A painting robot rides along a floor track, and its cables follow in an energy chain. This part is the trough in which the chain's lower run lies.

Measure along the track from the robot's zero position, and across from the chain's centreline. The chain is 104 mm wide and 58 mm high; its fixed end bracket is 136 mm wide. The chain's bend reaches back to −489 mm. The bracket needs two M6 threads at 2,515 mm, 60 mm either side of the centreline, and an earth terminal needs one more at 2,555 mm, 57 mm to one side. Five steel feet, 150 mm wide along the track, carry the part at −700, 170, 1,040, 1,280 and 2,150 mm.

Chain and cables weigh up to 5 kg/m. Expect paint mist, solvent and dropped tools. We build 200 a year.

The chain needs a smooth floor and two low sides, over more than 3 m. That is a steel channel: 150 × 40 × 4 mm in S235, sawn to 3,375 mm and welded to the feet. Bending a sheet of that length would add work and gain nothing.

- **Width.** 142 mm inside leaves the 136 mm bracket 3 mm each side.
- **Ends.** It starts at −775 mm, flush with the first foot's edge, well behind the chain's bend. It ends at 2,600 mm, past the earth terminal.
- **Strength.** Between feet 870 mm apart, 5 kg/m gives 49 × 0.87² / 8 = 4.6 N·m. On a section modulus of about 3,500 mm³ that is 1.3 MPa, so the wall is there for welding and knocks.
- **Threads.** 4 mm is too thin for a good M6 thread. Three 8.7 mm holes take pressed-in nuts, whose screws go in from above.

Paint follows welding. Mask the three threads first, and on the tray's floor a 20 mm circle round the earth hole: the terminal must sit on bare steel, as paint under it would insulate the earth. Once its screw is tight, paint over the joint against rust.

CAD program (CadQuery, mm):

```python
"""Chain tray."""

import cadquery as cq

CLINCH_HOLE = 8.7  # for a self-clinching nut M6

CHAIN_END = 2500
TRAY_W, TRAY_H, TRAY_T, TRAY_FROM, TRAY_TO = 150, 40, 4, -775, 2600
CHAIN_SEAT_Y = CHAIN_END + 15
CHAIN_SCREWS = [(-60, CHAIN_SEAT_Y), (60, CHAIN_SEAT_Y)]
BED_EARTH_SCREW = (57, CHAIN_SEAT_Y + 40)
TRAY_HOLES = [*CHAIN_SCREWS, BED_EARTH_SCREW]

channel = (
    cq.Workplane("XY", origin=(0, TRAY_FROM, TRAY_T))
    .box(TRAY_W - 2 * TRAY_T, TRAY_TO - TRAY_FROM, TRAY_H, centered=(True, False, False))
)

tray = (
    cq.Workplane("XY", origin=(0, TRAY_FROM, 0))
    .box(TRAY_W, TRAY_TO - TRAY_FROM, TRAY_H, centered=(True, False, False))
    .cut(channel)
    .copyWorkplane(cq.Workplane("XY", origin=(0, 0, TRAY_T)))
    .pushPoints(TRAY_HOLES)
    .hole(CLINCH_HOLE)
)

result = tray
```
